A servo motor's encoder needs a cover that keeps out water and carries the encoder plug. Measure rearward from the joint face, with x and y from the shaft axis and y up.

- Joint: 40 mm square housing with a 34 mm centring step, 1.6 high; gasket 1.2 mm free, 0.95 fitted
- Two M2.5 × 35 screws from behind, at (16.7, 10) and (−16.7, −10), with 8 mm of thread in the housing
- Corners at 135° and 315° stay open outside 12 mm in x and y, for a key
- Encoder board: 15 mm radius, with two ears out to 17.8 mm at 55° and 235°, its screw heads ending at 19.6 mm; its plug ends at 24 mm, with a wire loop behind
- Cable plug, sizes along the shaft first: base 15.6 × 19.4 mm at y 21.9, centred 12.8 mm back; connector spigot 9.3 × 4.7 mm, 3 long; M2 screws at x −6.3, 9.1 back, and x 6.3, 16.5 back
- At most 35 mm long
- IP65, 40 °C; 20,000 a year

The wire loop behind the board sets the length at 31 mm. Glass-filled PBT is stiff enough to press a gasket with only two screws, and moulding forms the bosses, rim and plug seat together.

The cap draws along the shaft with 0.6° draft and 2 mm walls. The plug's raised pad faces sideways, so it needs one slide, which also forms the window and two 3 mm holes for threaded inserts. All three go right through the wall, so the connector's spigot is bonded into the window and the inserts have closed ends, to keep water out. Pad and wall together are about 4 mm thick there, enough for the connector's 3 mm spigot.

At the joint, a rim 0.8 mm wide meets the housing. Inside it the face is 0.95 mm lower, so the rim stops the gasket's squeeze at 21% however hard the screws are turned. A 34.2 mm bore fits over the centring step.

The screws run through full-length bosses. Their heads sit in notches 2.6 mm deep and do not stand out behind. The two corner grooves continue along the outside for the key.

The model, in build123d:

```python
"""Encoder cap.

z = 0 is the joint face, and the cap runs back to z = -31; x is to the right as seen from the joint, and y is up.
CAP_Z, REAR_Z and SIGNAL_Z count from the face of the motor's front flange.
"""

from math import radians, tan
from build123d import *

FRAME, CORNER_R = 40, 2.5
GROOVE_AT, GROOVE_R, GROOVE_EDGE_R = 12, 5.5, 1.2  # the key's way to the mounting screws
CAP_Z = -83
REAR_Z = -114
PIN_DRAFT = 1.2
DRAFT = 1  # mouldings
STEP_D, STEP_H = 34, 1.6  # centres the cap
CAP_DRAFT, CAP_EDGE_R, CAP_PAD_H = 0.6, 0.8, 1.9
CAP_WALL, CAP_RIM, CAP_PLAY = 2, 0.8, 0.2
CAP_NOTCH_R, CAP_NOTCH = 2.6, 2.6  # for the screws' heads
CAP_SCREW_AT = (16.7, 10)
CAP_SCREWS = [CAP_SCREW_AT, (-CAP_SCREW_AT[0], -CAP_SCREW_AT[1])]
CAP_HOLE, CAP_BOSS_R = 2.8, 3.6
CAP_GASKET_GAP = 0.95
INSERT_D = 3
SIGNAL_Z = -95.8
HOOD_L = 15.6
HOOD_W = 19.4
HOOD_R = 2.6
PAD_INSET = 0.1
HOOD_SCREW_AT = (3.7, -6.3)
HOOD_SCREWS = [HOOD_SCREW_AT, (-HOOD_SCREW_AT[0], -HOOD_SCREW_AT[1])]
SIGNAL_WINDOW = (9.4, 4.8)
SIGNAL_WINDOW_R = 0.7


def lean(height, angle=DRAFT):
    """What a drafted wall gives way over its height."""
    return height * tan(radians(angle))


def section(*points):
    """Half of a turned section, from (radius, z) points; a third number rounds that corner."""
    with BuildSketch(Plane.XZ) as half:
        Polygon(*[point[:2] for point in points], align=None)
        for r, z, corner in (point for point in points if len(point) == 3):
            fillet(half.vertices().sort_by_distance((r, z))[0], corner)
    return half.sketch


def outline(inset=0, z=0):
    """The cap's section, or that of its inside when inset: a square with a groove for the key at 135 and 315 degrees."""
    side, groove = FRAME - 2 * inset, GROOVE_AT - inset + FRAME / 4
    with BuildSketch(Plane.XY.offset(z)) as shape:
        RectangleRounded(side, side, max(CORNER_R - inset, inset / 2))
        with Locations((-groove, groove), (groove, -groove)):
            RectangleRounded(FRAME / 2, FRAME / 2, GROOVE_R + inset / 2, mode=Mode.SUBTRACT)
        edges = [v for v in shape.vertices() if v.X * v.Y < 0 and max(abs(v.X), abs(v.Y)) > side / 2 - 0.01]
        fillet(edges, max(GROOVE_EDGE_R - inset, inset / 2))
    return shape.sketch


def cored_hole(d, z_narrow, z_wide, draft=PIN_DRAFT):
    """What a tapered core pin leaves: d at its tip."""
    wide = d / 2 + lean(abs(z_wide - z_narrow), draft)
    return revolve(section((0, z_narrow), (d / 2, z_narrow), (wide, z_wide), (0, z_wide)), Axis.Z, mode=Mode.PRIVATE)


CAP_L = CAP_Z - REAR_Z


def cap_room():
    """The inside of the cap, round the bosses of its two screws."""
    with BuildPart() as room:
        add(Solid.extrude_taper(outline(CAP_WALL).face(), (0, 0, CAP_WALL - CAP_L), CAP_DRAFT))
        fillet(room.edges().group_by(Axis.Z)[0], CAP_WALL / 4)
        with Locations(*CAP_SCREWS):
            add(cored_hole(2 * CAP_BOSS_R, 0, -CAP_L, CAP_DRAFT), mode=Mode.SUBTRACT)
        add(cored_hole(STEP_D + CAP_PLAY, -STEP_H - 0.3, 0))
        extrude(outline(CAP_RIM), -CAP_GASKET_GAP)
    return room.part


def cap_top():
    """The plane of the pad that carries the encoder plug, with x along the shaft."""
    return Plane(origin=(0, FRAME / 2 + CAP_PAD_H, SIGNAL_Z - CAP_Z), x_dir=(0, 0, 1), z_dir=(0, 1, 0))


def cap_openings():
    """The window for the receptacle and the holes for the two inserts."""
    depth = CAP_PAD_H + CAP_WALL + 0.6
    with BuildPart() as openings:
        with BuildSketch(cap_top()):
            RectangleRounded(*SIGNAL_WINDOW, SIGNAL_WINDOW_R)
        extrude(amount=-depth, taper=DRAFT)
        with BuildSketch(cap_top()):
            with Locations(*HOOD_SCREWS):
                Circle(INSERT_D / 2)
        extrude(amount=-depth)
    return openings.part


seat = -CAP_L + CAP_NOTCH
with BuildPart() as cap:
    add(Solid.extrude_taper(outline().face(), (0, 0, -CAP_L), CAP_DRAFT))
    fillet(cap.edges().group_by(Axis.Z)[0], CAP_EDGE_R)
    with BuildSketch(cap_top()):
        RectangleRounded(HOOD_L - 2 * PAD_INSET, HOOD_W - 2 * PAD_INSET, HOOD_R - PAD_INSET)
    extrude(amount=-CAP_PAD_H - 0.6, taper=-DRAFT)
    add(cap_room(), mode=Mode.SUBTRACT)
    add(cap_openings(), mode=Mode.SUBTRACT)
    with BuildSketch(Plane.XY.offset(seat)):
        with Locations(*[(x + CAP_NOTCH_R * x / abs(x), y) for x, y in CAP_SCREWS]):
            SlotCenterToCenter(2 * CAP_NOTCH_R, 2 * CAP_NOTCH_R)
    extrude(amount=-CAP_NOTCH, mode=Mode.SUBTRACT)
    with Locations(*CAP_SCREWS):
        add(cored_hole(CAP_HOLE, seat / 2, 0, CAP_DRAFT), mode=Mode.SUBTRACT)
        add(cored_hole(CAP_HOLE, seat / 2, seat, CAP_DRAFT), mode=Mode.SUBTRACT)

result = cap.part
```
